Design the girder of a light crane bridge; two lie side by side, 24 a year.

Datum: the right-hand runway and the girder's underside. It hangs from runways at 0, 1,025 and 5,950 mm to the left, by M12 screws into 30 x 12 mm nut bars along its top. It reaches 300 mm to the right and 6,400 mm to the left, just past the last strap of a cable tray, which hangs from it at 6,325 mm.

Carriage trolleys run inside. Their wheels are 66 mm in diameter and 74 mm over the outer faces. On one girder, guide rollers of 21.8 mm run between the tracks; on the other, the trolleys have none and float 4 mm to each side. Counter-rollers press from beneath, 10 mm below the wheel track.

End stops need M12 cross bolts 282 and 5,368 mm to the left, 48 mm up. An earth bolt sits 240 mm to the right. Each end cap takes two M8 screws, 92 and 188 mm up.

Worst load is 4.8 kN at the middle of the long span; sag at most 10 mm. The bridge is moved constantly, so weight matters.

Wheels inside, screws on top and low weight all point to one aluminium extrusion. I use 6063-T6, 100 x 220 mm, anodised as delivered, then sawn and drilled. At 6,700 mm it comes from a 7 m bar without a joint for the wheels to cross.

The lower chamber is the track: 10 mm lips with a 22 mm slot between them, and 88 mm of width at the wheels. The upper chamber adds height for stiffness with walls of only 2.5 mm. The nut bars lie in a top slot with 7 mm lips, and the top wall thickens from 4.5 to 8.5 mm toward it, where the screws pull.

The second moment is about 23 million mm⁴. Sag is 4,760 x 4,925³ / (48 x 69,000 x 23.2 million) = 7.4 mm, and the stress 28 MPa, so stiffness decides the height.

The cross bolts pass through the lower chamber's walls.

The part in build123d (millimetres):

```python
"""Bridge girder. x = 0 is its right end, 300 to the right of the right-hand runway, and x runs to the left; z = 0 is its underside."""

from functools import cache
from build123d import *

CARRIAGE_RANGE = (-3400, 550)
CLEAR = {4: 4.5, 5: 5.5, 6: 6.6, 8: 9, 10: 11, 12: 13.5, 16: 17.5, 20: 22}
RAIL_W, RAIL_H, RAIL_LIP, RAIL_SLOT, SLOT_LIP = 100, 220, 10, 22, 7
RAIL_HALF = [(RAIL_SLOT / 2, RAIL_LIP), (RAIL_SLOT / 2, 0), (47, 0), (50, 3), (50, 15), (47, 15), (47, 21), (50, 21), (50, 204), (47, 204), (47, 210), (50, 210),
             (50, 217), (47, RAIL_H), (7, RAIL_H), (7, RAIL_H - SLOT_LIP), (16, RAIL_H - SLOT_LIP), (16, 196)]
RAIL_CHAMBER = [(47, 84), (47, 27), (44, 24), (44, RAIL_LIP)]
RAIL_VOID = [(4, 100), (8, 96), (8, 87), (47.5, 87), (47.5, 200), (44.5, 203), (44.5, 215.5), (20, 211.5), (20, 192), (8, 192), (8, 184), (4, 180)]  # the top wall thickens toward the slot
CAP_SCREWS = [(0, 92), (0, 188)]
BUFFER_L = 63
BUFFER_Z = 48
STOP_BLOCK = (60, 40)
END_BOLT = 60  # from the right end of a girder
SPLICE_HOLES = (50, 150)
SPLICE_D = 12.5
SPLICE_Z = 140
LIP_PINS = [(y, RAIL_LIP / 2) for y in (-18, 18)]
LIP_PIN_DEPTH = 20
TROLLEY_HALF = 115
GIRDER_START, GIRDER_L = -5050, 6700  # each girder is one length, without a joint
SIDE_X = (-410, 310)
DOWN = (0, 0, -1)
LEFT = (-1, 0, 0)
RIGHT = (1, 0, 0)
BACK = (0, 1, 0)
ON_BASE = (Align.CENTER, Align.CENTER, Align.MIN)


def outline(points, radius=0):
    """A closed outline through (x, y) or (x, y, corner radius)."""
    if sum(a[0] * b[1] - b[0] * a[1] for a, b in zip(points, [*points[1:], points[0]])) < 0:
        points = points[::-1]
    with BuildSketch() as sketch:
        Polygon(*[p[:2] for p in points], align=None)
        for x, y, r in ((*p, radius)[:3] for p in points):
            if r:
                fillet(sketch.vertices().sort_by_distance((x, y, 0))[0], r)
    return sketch.sketch


def both_sides(half):
    return [*half, *[(-p[0], *p[1:]) for p in half[::-1]]]


def peg(d, length, points, way, mode=Mode.ADD):
    with Locations(*[Plane(p, z_dir=way) for p in points]):
        Cylinder(d / 2, length, align=ON_BASE, mode=mode)


def hole(d, depth, points, way=DOWN):
    peg(d, depth, points, way, Mode.SUBTRACT)


def at_x(points, x):
    return [(x, y, z) for y, z in points]


def rail_section():
    lower = both_sides([*RAIL_CHAMBER, *RAIL_HALF])
    return lower, both_sides(RAIL_VOID)


def buffer_places(trolleys, travel, start):
    """Where the end stops stand along a rail that begins at start."""
    reach = TROLLEY_HALF + BUFFER_L + STOP_BLOCK[0] / 2
    return [min(trolleys) + travel[0] - reach - start, max(trolleys) + travel[1] + reach - start]


GIRDER_BUFFERS = buffer_places(SIDE_X, CARRIAGE_RANGE, GIRDER_START)


def crane_rail(length, bolts, pin_hole=None):
    """Capped at x = 0; its other end is spliced if it has pin holes, or else capped too. The bolts cross its lower chamber."""
    skin, void = rail_section()
    with BuildPart() as rail:
        with BuildSketch(Plane.YZ):
            add(outline(skin))
            add(outline(void), mode=Mode.SUBTRACT)
        extrude(amount=length)
        hole(CLEAR[12], RAIL_W, [(x, -RAIL_W / 2, BUFFER_Z) for x in bolts], BACK)
        if pin_hole:
            hole(SPLICE_D, RAIL_W, [(length - x, -RAIL_W / 2, SPLICE_Z) for x in SPLICE_HOLES], BACK)
            hole(pin_hole, LIP_PIN_DEPTH, at_x(LIP_PINS, length), LEFT)
        else:
            hole(8, 22, at_x(CAP_SCREWS, length), LEFT)
        hole(8, 22, at_x(CAP_SCREWS, 0), RIGHT)
    return rail.part


@cache
def make_bridge_girder():
    return crane_rail(GIRDER_L, [END_BOLT, *[GIRDER_L - x for x in GIRDER_BUFFERS]])


result = make_bridge_girder()
```
